Needed: the lower cover of a splash-proof servo, 100,000 a year. It closes the housing under the motor and circuit board, and takes the pull of the case screws. Datum: underside at z = 0, centre of the plan.
- Metal case above: a lip of 38.2 x 18.2 ends at z = 6.3, its shoulder lies at 7.6. A 0.6 mm sealing cord runs round the lip under the shoulder.
- Motor: 17 mm across at x = 10.1, down to z = 2.8. Its 5 mm rear boss reaches 1.4, two solder tags at y = ±5.8 reach 1.3.
- Board: underside at z = 6.4, x = -18.35 to 2.2, 16.7 wide, with wires below it.
- Four screws, 1.8 mm, at x = ±17.65, y = ±7.65. Heads 3.8 x 1.3 must not stand out; each has a 0.5 mm cord ring.
- Lead: leaves at x = -20, z = 4.9, in a rubber block with a neck 6 wide from z = 3.3 upward, and 1.3 between its flanges.
- The outside passes a 40.5 x 20.5 opening.

Everything here opens upward or downward, so a two-part mould does it without slides. PA6-GF30 is stiff enough to carry the screw heads on thin sections.

The tub has 1.2 mm walls with 0.6 degrees of draft and a 1.1 mm floor, which leaves 0.2 mm under the motor's tags. At the mouth it steps out to 38.5 x 18.5 for the case's lip. Above that a 35 degree cone wedges the sealing cord into the corner of lip and shoulder. The rim stops at z = 7.5, 0.1 short of the shoulder, so the screws pull the posts against the lip and not the rim against the case.

A post stands under the lip at each corner, on a wider foot that closes over the 1.3 mm head recess. A 3 mm seat above each head takes the cord ring. The posts keep 0.15 mm from the motor. Two short ribs at x = 1.2 support the board's inner end. The lead's notch is 5.7 wide at its foot and open to the rim, so the rubber block drops in and is squeezed by 0.15 a side.

CAD program (build123d, mm):

```python
"""Bottom cover."""

import math
from build123d import *

CASE_L, CASE_W, CORNER_R = 40, 20, 1.5
BOTTOM_H = 7.6
DRAFT, INSIDE_R = 0.6, 0.4
LIP_L, LIP_W, LIP_R = 38.2, 18.2, 1
LOWER_LIP_H = 1.3
LIP_PLAY = 0.15  # a side, in the covers
SEAM = 0.1  # the cover stops short of the case's shoulder: the screws draw it onto the lip
SEAL_GAP = 0.45
SEAL_ANGLE = 35
SCREW_PITCH_X, SCREW_PITCH_Y = 35.3, 15.3
SCREW_CLEAR_D = 2.1
SCREW_SEAL_SEAT_D = 3
SCREW_SEAL_SEAT_H = 0.4
SCREW_PLACES = [(i * SCREW_PITCH_X / 2, j * SCREW_PITCH_Y / 2) for i in (-1, 1) for j in (-1, 1)]
OUTPUT_X = -10.2
OUTPUT_TO_CENTRE, CENTRE_TO_MOTOR = 11, 9.3
CENTRE_X = OUTPUT_X + OUTPUT_TO_CENTRE
MOTOR_X = CENTRE_X + CENTRE_TO_MOTOR
FLOOR_T, BASE_CHAMFER, HEAD_RECESS_R, HEAD_RECESS_H = 1.1, 0.5, 2.2, 1.3
TUB_W, TUB_L, POST_D, POST_FOOT_D = 17.6, 37.6, 4.2, 6.4
DIMPLE_D, DIMPLE_H = 3, 0.3  # the dimple sinks the sprue's scar
REST_X, REST_W, REST_REACH = 1.2, 1, 1.4  # ribs under the board
NOTCH_W, NOTCH_Z, NOTCH_DRAFT = 5.7, 3.45, 3
MOTOR_D = 17
ON_FLOOR = (Align.CENTER, Align.CENTER, Align.MIN)


def level(z):
    return Plane.XY.offset(z)


def at_level(shapes, z):
    return shapes.filter_by_position(Axis.Z, z - 0.01, z + 0.01)


def section_sketch(points, plane=Plane.XZ):
    """A closed outline through points of a plane."""
    with BuildSketch(plane) as section:
        with BuildLine():
            Polyline(*points, close=True)
        make_face()
    return section.sketch


def corner_sketch(r, z, places=SCREW_PLACES):
    """The corners of the case, each as far as a radius round its screw."""
    with BuildSketch(level(z)) as corners:
        with Locations(*[(x + math.copysign(r, x), y + math.copysign(r, y)) for x, y in places]):
            RectangleRounded(4 * r, 4 * r, r)
    return corners.sketch


def lip_sketch(z, grown=0):
    """The outline of the middle case's lips, grown all round."""
    with BuildSketch(level(z)) as lip:
        RectangleRounded(LIP_L + 2 * grown, LIP_W + 2 * grown, LIP_R + grown)
    return lip.sketch


def seal_seat(rim_z, way):
    """The conical mouth of a cover: with lip and shoulder it touches the squeezed cord on three sides."""
    slope = math.tan(math.radians(SEAL_ANGLE))
    mouth = SEAL_GAP / 2 * (1 + 1 / math.tan(math.radians(45 - SEAL_ANGLE / 2))) - SEAM * slope
    with BuildPart() as seat:
        extrude(lip_sketch(rim_z, mouth), amount=mouth / slope, dir=(0, 0, way), taper=SEAL_ANGLE)
    return seat.part


def notch_points(top, grown=0):
    """The cable notch in the end wall, as (y, z)."""
    half, flare = NOTCH_W / 2 + grown, (top - NOTCH_Z) * math.tan(math.radians(NOTCH_DRAFT))
    return [(-half, NOTCH_Z - grown), (half, NOTCH_Z - grown), (half + flare, top), (-half - flare, top)]


rim, lip_end = BOTTOM_H - SEAM, BOTTOM_H - LOWER_LIP_H
with BuildPart() as cover:
    with BuildSketch(level(rim)):
        RectangleRounded(CASE_L, CASE_W, CORNER_R)
    extrude(amount=rim, dir=(0, 0, -1), taper=DRAFT)
    chamfer(cover.edges().group_by(Axis.Z)[0], BASE_CHAMFER)
    # the tub, stepped at its mouth for the lip and the seal
    with BuildSketch(level(lip_end)):
        RectangleRounded(TUB_L, TUB_W, LIP_R)
    extrude(amount=lip_end - FLOOR_T, dir=(0, 0, -1), taper=DRAFT, mode=Mode.SUBTRACT)
    fillet(at_level(cover.edges(), FLOOR_T), INSIDE_R)
    Cone(DIMPLE_D / 2 + DIMPLE_H, DIMPLE_D / 2, DIMPLE_H, align=ON_FLOOR, mode=Mode.SUBTRACT)
    # corner posts on wider feet, and the ribs that carry the board
    for d, top in ((POST_FOOT_D, HEAD_RECESS_H + FLOOR_T), (POST_D, lip_end)):
        with BuildSketch(level(FLOOR_T)):
            for x, y in SCREW_PLACES:
                with Locations((x + math.copysign(d / 2, x), y + math.copysign(d / 2, y))):
                    RectangleRounded(2 * d, 2 * d, d / 2)
            RectangleRounded(LIP_L, LIP_W, LIP_R, mode=Mode.INTERSECT)
            if top == lip_end:
                with Locations((MOTOR_X, 0)):
                    Circle(MOTOR_D / 2 + 0.15, mode=Mode.SUBTRACT)
                with Locations((REST_X, 0)):
                    with GridLocations(0, LIP_W - REST_REACH, 1, 2):
                        Rectangle(REST_W, REST_REACH)
        extrude(amount=top - FLOOR_T, taper=DRAFT)
    extrude(lip_sketch(lip_end, LIP_PLAY), amount=LOWER_LIP_H, mode=Mode.SUBTRACT)
    add(seal_seat(rim, -1), mode=Mode.SUBTRACT)
    extrude(section_sketch(notch_points(BOTTOM_H), Plane.YZ.offset(-CASE_L / 2)), amount=(CASE_L - TUB_L) / 2 + 0.2, dir=(1, 0, 0), mode=Mode.SUBTRACT)
    # recesses for the screw heads, seats for their seals, and the holes
    extrude(corner_sketch(HEAD_RECESS_R, 0), amount=HEAD_RECESS_H, mode=Mode.SUBTRACT)
    with Locations(*SCREW_PLACES):
        Cylinder(SCREW_SEAL_SEAT_D / 2, HEAD_RECESS_H + SCREW_SEAL_SEAT_H, align=ON_FLOOR, mode=Mode.SUBTRACT)
        Cone(SCREW_CLEAR_D / 2 - 0.07, SCREW_CLEAR_D / 2, lip_end, align=ON_FLOOR, mode=Mode.SUBTRACT)

result = cover.part
```
